The elbow of our jib crane turns on a hollow spindle whose head shows under the arm. This part finishes that head and guides a 30 mm hose or cable out of the spindle, on its way to a powered hoist.

The head's flat underside is the datum. It is 110 mm across. In its middle is a mouth, 52 across and 10 deep, which narrows to the spindle's 50 mm bore. Three M5 holes, tapped 12 deep, lie on a 70 mm circle.

Most cranes leave without a hose, so a bought rubber plug for a 40 mm hole must close the way against dust. Owners who fit a hose later will hang a light swivel bracket from the same three screws. The part turns with the arm and carries nothing else. It is used indoors and dry. Plan for 150 a year.

This is a light closure with a hose through it, so I turn it from acetal bar. It needs no paint, and a mould wouldn't pay at this volume.

The disc is 110 mm across, flush with the spindle's head, and 8 thick. The M5 countersinks go 2.9 deep, which leaves 5 mm of plastic under the screws' heads. M5 × 16 screws reach 8 mm into the steel.

A spigot of 51.6 mm enters the 52 mouth and centres the port on the spindle. It is 8 long in a mouth 10 deep, so the disc, not the spigot, comes to rest on the head.

The port is 40 mm to fit the plug. A 30 mm hose has 5 all round, and the spigot keeps a wall of 5.8. The port's outer edge is broken by 0.5, since the hose turns there to run along under the arm. The rims of disc and spigot have 1 mm chamfers.

The model, in CadQuery:

```python
"""Arm cap, drawn upside down: z = 0 is the underside of the spindle's head, and +Z points down, away from it."""

import cadquery as cq

LEAD_IN, EDGE_BREAK = 1, 0.5
PORT_D = 40
NECK = 110
HOLE = 90  # in the arm, which sits on the spindle's head
BORE = 50
CAP_T = 8  # the cap on a spindle's head
MOUTH_STEP = 2
CAP_SPIGOT = 8
CAP_PLAY = 0.4
CAP_SCREWS = 3
CAP_HOLE = 5.5
CAP_SCREW_HEAD_D = 11.2
CAP_SEAT = BORE + MOUTH_STEP
CAP_CIRCLE = (HOLE + BORE) / 2

cap = (
    cq.Workplane("XY")
    .circle(NECK / 2)
    .extrude(CAP_T)
    .faces("<Z")
    .workplane()
    .circle((CAP_SEAT - CAP_PLAY) / 2)
    .extrude(CAP_SPIGOT)
)
cap = cap.faces("<Z or >Z").edges().chamfer(LEAD_IN)
cap = cap.faces(">Z").workplane().cskHole(PORT_D, PORT_D + 2 * EDGE_BREAK, 90)
cap = (
    cap.faces(">Z")
    .workplane()
    .polarArray(CAP_CIRCLE / 2, 0, 360, CAP_SCREWS)
    .cskHole(CAP_HOLE, CAP_SCREW_HEAD_D, 90)
)

result = cap
```
